A contact pin connects a gas sensor's inside to a socket on the instrument's board. Lengths run from the tip.

1. The socket has four spring fingers that close to 1.3 mm, behind a band 1.76 mm inside. The pin is 1.5 mm across here and must enter without scraping the fingers.
2. From 5.2 mm the pin is embedded in a plastic boss, 5 mm across, up to its end at 11.4 mm.
3. A platinum ribbon, 0.5 mm wide, is spot-welded to the end face over a length of 1.1 mm. Epoxy then covers the end, so acid does not reach it.
4. The pin must not pull out or loosen when the sensor is plugged in and out by hand, and must stay bright for two years.

Stock cutters only; 30,000 a year.

The pin is turned from 316 stainless steel on an automatic lathe. A nickel strike and gold plating then give a contact that does not tarnish. The nickel is there because gold does not hold well on bare stainless steel.

The tip has a 0.6 mm radius, which spreads the spring fingers gently. The 1.5 mm shank runs to 5.6 mm, just inside the plastic, and then widens to 2.0 mm. The wider part cannot be drawn out through the hole that the shank leaves.

Two grooves, 1.1 mm wide and 1.4 mm across at the bottom, hold the pin both ways and lengthen the path for any leak. They are plain and square, so one grooving blade cuts both, and the lands beside them are 1.2 mm long.

The end keeps a flat 1.5 mm across inside its 0.25 mm chamfer, enough for the ribbon's weld.

The model, in OpenSCAD:

```openscad
// Pin. 4-series contact pin from its tip; two grooves anchor it in the body

$fn = 96;

PIN_D = 1.5;
PIN_OUT = 4.4;
BOSS_Z = 9;
WELL_H = 2;
LAND_D = 2;
LAND_L = 1.2;
GROOVE_D = 1.4;
GROOVE_W = 1.1;
PIN_CHAMFER = 0.25;
TIP_R = 0.6;
WELL_Z = BOSS_Z - WELL_H;
PIN_L = PIN_OUT + WELL_Z;
GROOVES = [for (n = [1, 2]) PIN_L - n * (LAND_L + GROOVE_W)];
SHANK_L = GROOVES[1] - LAND_L;

r = PIN_D / 2;
land = LAND_D / 2;

module half() {
    steps = $fn / 4;
    tip = [for (i = [0 : steps])
        let (a = -90 + 90 * i / steps)
        [r - TIP_R + TIP_R * cos(a), TIP_R + TIP_R * sin(a)]];

    difference() {
        polygon(concat(
            [[0, 0]],
            tip,
            [
                [r, SHANK_L],
                [land, SHANK_L + land - r],
                [land, PIN_L - PIN_CHAMFER],
                [land - PIN_CHAMFER, PIN_L],
                [0, PIN_L]
            ]
        ));
        for (z = GROOVES)
            translate([GROOVE_D / 2, z])
                square([land, GROOVE_W]);
    }
}

module pin() {
    rotate_extrude()
        half();
}

pin();
```
